- Purpose: carries the thumb's squeeze into the front blade of household scissors, and sets where they stop closing.
- Datum: pivot centre, x toward the tip, edge toward -y, blade on z = 0 to 2.
- Steel tang to hold, corners (-26.5,-4.8), (-71,-9.8), (-55.3,-15), (-55.7,-28), (-43,-18), (-16,-8.5); 3.5 mm holes at (-36,-11) and (-48,-14.5).
- A TPE liner, 3 to 4.5 mm wide, lines the loop. The thumb opening inside it passes through (-60.8,-22.5), (-77.5,-16), (-94.5,-31.5) and (-80.5,-41.5).
- The other handle, shut, has its side along (-23,-0.5), (-50,-2.5), (-66.5,-3.5), (-102,-11). It offers a flat pad at (-74.9,-4.6), in a plane through the pivot. Elsewhere leave a gap for skin.
- The other blade's heel sweeps a 13 mm radius. Its back meets this handle's nose at a little over 110 degrees open, and that stops the opening.
- Thumb force: 150 N toward +y at (-78,-16).
- Thickness limit 13 mm, centred on z = 0.
- 500,000 a year; low price.

I mould this handle in PP-GF30 directly round the tang. Plastic fills the two holes and locks it, and the TPE bonds to PP. The body is 9 mm thick and centred on z = 0, so the mould parts on one flat plane. The sides have 2 degrees of draft, and the long edges are rounded 2.2 mm for the hand.

A horn stands a little over 4 mm out of the side to reach the pad. Its 3.5 mm tip lies in the plane through the pivot, so it lands without sliding, and it broadens toward its root. It takes 150 x 78 / 75, or about 160 N, mostly as compression. Beside it the handles stay about 4.5 mm apart, but only 1.4 mm at the nose, which can nip skin. The likeliest place to nip it is the horn itself, which shuts on the pad with no gap, close to the hand.

Inside the loop a rib, 0.5 to 1.5 mm deep, keys the liner. It is deepest along the bar that the thumb presses. The nose stays over 16 mm from the pivot, clear of the other blade's heel. It lands on that blade's back only when the scissors are fully open.

CAD program (CadQuery, mm):

```python
"""Thumb handle."""

from math import tan
import cadquery as cq

BLADE_T = 2
EDGE_SIDE = [(14, -7.15, 2), (15.5, -7.55, 2), (93, -1.35, 1.1)]
THUMB_BLADE = [*EDGE_SIDE, (93, 1.6, 1.5), (84, 3.1, 80), (48, 5.9, 1000), (-8, 7.9, 2), (-26.5, -4.8, 4)]
THUMB_TANG = [(-71, -9.8, 1.7), (-55.3, -15, 8), (-55.7, -28, 1.7), (-43, -18, 30), (-16, -8.5, 5)]
THUMB_KEYS = [(-36, -11), (-48, -14.5)]
KEY_D = 3.5
HANDLE_T, DRAFT = 9, 2
HANDLE_R, NOSE_R = 2.2, 0.5
THUMB_HANDLE = [(-24.5, -2), (-52, -6), (-80.5, -9.5), (-95.5, -15.5), (-87.5, -49), (-62.5, -40), (-55.5, -31), (-42, -20.5), (-29, -16), (-12.5, -11)]
STOP_ARM, STOP_ANGLE = 75, 3.5
STOP_T, STOP_R = 4.5, 0.4
HORN = [(1.7, 0, 0.6), (-1.8, 0, 0.6), (-4.2, -4.3, 3.5), (-10, -5.1, 0), (-10, -6.5, 0), (8, -6, 0), (8, -4, 0), (3.2, -4.4, 3)]
THUMB_LOOP = [((-77.5, -16), (-77.5, -12.5)), ((-85, -18.5), (-87, -15.5)), ((-92.5, -24), (-95, -21)), ((-94.5, -31.5), (-99, -32)),
              ((-90.5, -39), (-92.5, -43)), ((-80.5, -41.5), (-80, -45.5)), ((-70.5, -36.5), (-68.5, -39.5)), ((-64, -29), (-61, -30.5)),
              ((-60.8, -22.5), (-57.5, -22.5)), ((-62, -17.5), (-59.5, -15.5)), ((-68.5, -15), (-68, -12))]
THUMB_RIB = [1.5, 1.2, 0.9, 0.9, 0.9, 0.9, 0.7, 0.5, 0.8, 1.5, 1.5]
SEAT = [(0, 0), (0.12, 2.5), (0.85, 2.9), (1, HANDLE_T / 2)]  # share of the way from the rib's crest to the seam, and height


def rounded(corners):
    """A flat outline from its corners and their radii."""
    points = [cq.Vector(x, y) for x, y, _ in corners]
    arcs = []
    for i, (point, corner) in enumerate(zip(points, corners)):
        back = (points[i - 1] - point).normalized()
        ahead = (points[(i + 1) % len(points)] - point).normalized()
        reach = corner[2] / tan(back.getAngle(ahead) / 2)
        arcs.append((point + back * reach, point + ahead * reach, corner[2]))
    sketch = cq.Workplane("XY").moveTo(arcs[-1][1].x, arcs[-1][1].y)
    for start, end, radius in arcs:
        sketch = sketch.lineTo(start.x, start.y)
        if radius:
            sketch = sketch.tangentArcPoint((end.x, end.y), relative=False)
    return sketch.close()


def ring(loop, share, z):
    """The flat face inside a closed curve round a loop at height z, that share of the way from the opening to the seam."""
    points = [opening * (1 - share) + seam * share + cq.Vector(0, 0, z) for opening, seam in loop]
    tangent = (points[1] - points[-1]).normalized()
    return cq.Wire.assembleEdges([cq.Edge.makeSpline(points + points[:1], tangents=[tangent, tangent], scale=False)])


def seat(loop, rib):
    """The rings of the face on which the liner lies."""
    crest = []
    for (opening, seam), depth in zip(loop, rib):
        opening, seam = cq.Vector(*opening), cq.Vector(*seam)
        crest.append((seam + (opening - seam).normalized() * depth, seam))
    return [ring(crest, *point) for point in SEAT]


def blade(outline, keys):
    """The flat blank of the blade, with the holes for the keys."""
    return rounded(outline).pushPoints(keys).circle(KEY_D / 2).extrude(BLADE_T)


def handle(outline, loop, rib, stop, stop_angle):
    """The solid handle, without the room that the tang takes."""
    side = cq.Workplane("XY").moveTo(*outline[0]).lineTo(*outline[1])
    for point in outline[2:]:
        side = side.tangentArcPoint(point, relative=False)
    part = side.close().extrude(HANDLE_T / 2, taper=DRAFT)
    # the nose is the edge furthest along X
    part = part.faces(">Z").edges("not >X").fillet(HANDLE_R)
    part = part.faces(">Z").edges(">X").fillet(NOSE_R)

    lug = (
        rounded(stop)
        .extrude(STOP_T / 2, taper=DRAFT)
        .faces(">Z")
        .edges()
        .fillet(STOP_R)
        .translate((-STOP_ARM, 0, 0))
        .rotate((0, 0, 0), (0, 0, 1), stop_angle)
    )
    opening = cq.Workplane(obj=cq.Solid.makeLoft(seat(loop, rib), True))
    half = part.union(lug).cut(opening)
    return half.union(half.mirror("XY"))


result = handle(THUMB_HANDLE, THUMB_LOOP, THUMB_RIB, HORN, STOP_ANGLE).cut(blade(THUMB_BLADE + THUMB_TANG, THUMB_KEYS))
```
